Design the wheel that paces a toy's clockwork. It is driven by a gear and rocks a weighted steel pallet from side to side; the pallet's inertia holds the speed.

Datum: inner face of the right side plate. The left plate is 10.8 mm away. Both are 0.5 mm thick, with 1.4 mm holes for you.

The driving gear has 27 teeth, module 0.4, 20°, profile shift −0.4. It lies from 0.4 to 1.4 mm, 7.16 mm from your axis, and you turn three times as fast. Its hub, 4.4 mm across, runs on to 3.3 mm.

The pallet lies from 2.05 to 3.05 mm and pivots 6.5 mm from your axis. Its two round noses, 0.4 mm in radius, stand 4.55 mm from your axis in mid-beat, 90° apart.

Expect 200 to 240 rpm and up to 3.6 N·mm, indoors. Yearly need: 50,000.

Rocking wheel, pinion and shaft are one PA6 moulding. At 3.6 N·mm nylon is strong enough, it is quiet against a steel pallet, and nothing has to be pressed together 50,000 times.

The rocking wheel is a star with six points. Its pitch is 60°, so noses 90° apart are one and a half pitches from each other: while a flank pushes one nose out, the other has room to drop in. The flanks are straight and sloped, with no face that locks. The rounded points reach 4.6 mm, which clears the driving gear's hub by 0.3 mm. The star is 1.2 mm thick, so it covers the 1 mm pallet with 0.1 mm on each side.

The pinion has 9 teeth, for three to one, and a shift of +0.4 to match the gear. The spindle tapers by 1° to leave the mould. Pivots of 1.3 mm run in the plates, with 0.15 mm of end play on each side.

The model, in CadQuery:

```python
"""Escape wheel. Star wheel, pinion, spindle and pivots in one moulding.

Z runs along the shaft from midway between the plates toward the left one; the right plate's inner face is at Z = -5.4.
"""

import math
import cadquery as cq

END_PLAY = 0.15  # at each end of a shaft
MODULE = 0.4
SHIFT = 0.4
ESCAPE_TEETH = 9
MOTOR_HALF = 5.4  # inside the plates
MOTOR_SEAT = MOTOR_HALF - END_PLAY
STAR_AT, STAR_W, STAR_TEETH, STAR_TIP, STAR_ROOT = -3.45, 1.2, 6, 4.9, 2.75  # its flanks push 33 degrees or more off the pallet's dead line
PIVOT_D, PIVOT_END, SPINDLE_D, ROOT_R = 1.3, MOTOR_SEAT + 1, 1.9, 0.3
PALLET_WAY = 115
PALLET_SPAN = 90


def way(angle, r):
    return r * math.cos(math.radians(angle)), r * math.sin(math.radians(angle))


def gear(plane, teeth, shift):
    """Involute teeth of 20 degrees; one is centred on X."""
    pressure, pitch = math.radians(20), MODULE * teeth / 2
    base, root, tip = pitch * math.cos(pressure), pitch + MODULE * (shift - 1.25), pitch + MODULE * (shift + 1)

    def involute(r):
        a = math.acos(min(base / r, 1))
        return math.tan(a) - a

    def half(r):
        return math.degrees(MODULE * (math.pi / 2 + 2 * shift * math.tan(pressure)) / (2 * pitch) + involute(pitch) - involute(r))

    start = max(base, root)
    middle, step = start + 0.4 * (tip - start), 360 / teeth
    outline = plane.moveTo(*way(-half(start), root))
    for k in range(teeth):
        a = k * step
        if start > root:
            outline = outline.lineTo(*way(a - half(start), start))
        outline = (
            outline
            .threePointArc(way(a - half(middle), middle), way(a - half(tip), tip))
            .threePointArc(way(a, tip), way(a + half(tip), tip))
            .threePointArc(way(a + half(middle), middle), way(a + half(start), start))
        )
        if start > root:
            outline = outline.lineTo(*way(a + half(start), root))
        outline = outline.threePointArc(way(a + step / 2, root), way(a + step - half(start), root))
    return outline.close()


def star():
    """The escape teeth, set so that both noses of the pallet stand half way up a flank."""
    step = 360 / STAR_TEETH
    first = PALLET_WAY - PALLET_SPAN / 2 + step / 4
    corners = [way(first + k * step / 2, STAR_ROOT if k % 2 else STAR_TIP) for k in range(2 * STAR_TEETH)]
    return (
        cq.Workplane("XY", origin=(0, 0, STAR_AT))
        .polyline(corners)
        .close()
        .extrude(STAR_W)
        .edges("|Z")
        .fillet(0.25)
    )


pinion = gear(cq.Workplane("XY", origin=(0, 0, -MOTOR_SEAT)), ESCAPE_TEETH, SHIFT).extrude(MOTOR_SEAT + STAR_AT)

hub_z, hub_r = STAR_AT + STAR_W, SPINDLE_D / 2 + 0.15
spindle = (
    cq.Workplane("XY", origin=(0, 0, hub_z))
    .circle(hub_r)
    .extrude(MOTOR_SEAT - STAR_AT - STAR_W, taper=1)
)

# The round edge at which the spindle stands on the star
hub_root = cq.selectors.BoxSelector(
    (-hub_r - 0.1, -hub_r - 0.1, hub_z - 0.1),
    (hub_r + 0.1, hub_r + 0.1, hub_z + 0.1),
    boundingbox=True,
)

pivots = cq.Workplane("XY").circle(PIVOT_D / 2).extrude(PIVOT_END, both=True)

result = (
    star()
    .union(pinion)
    .union(spindle)
    .edges(hub_root)
    .fillet(ROOT_R)
    .union(pivots)
)
```
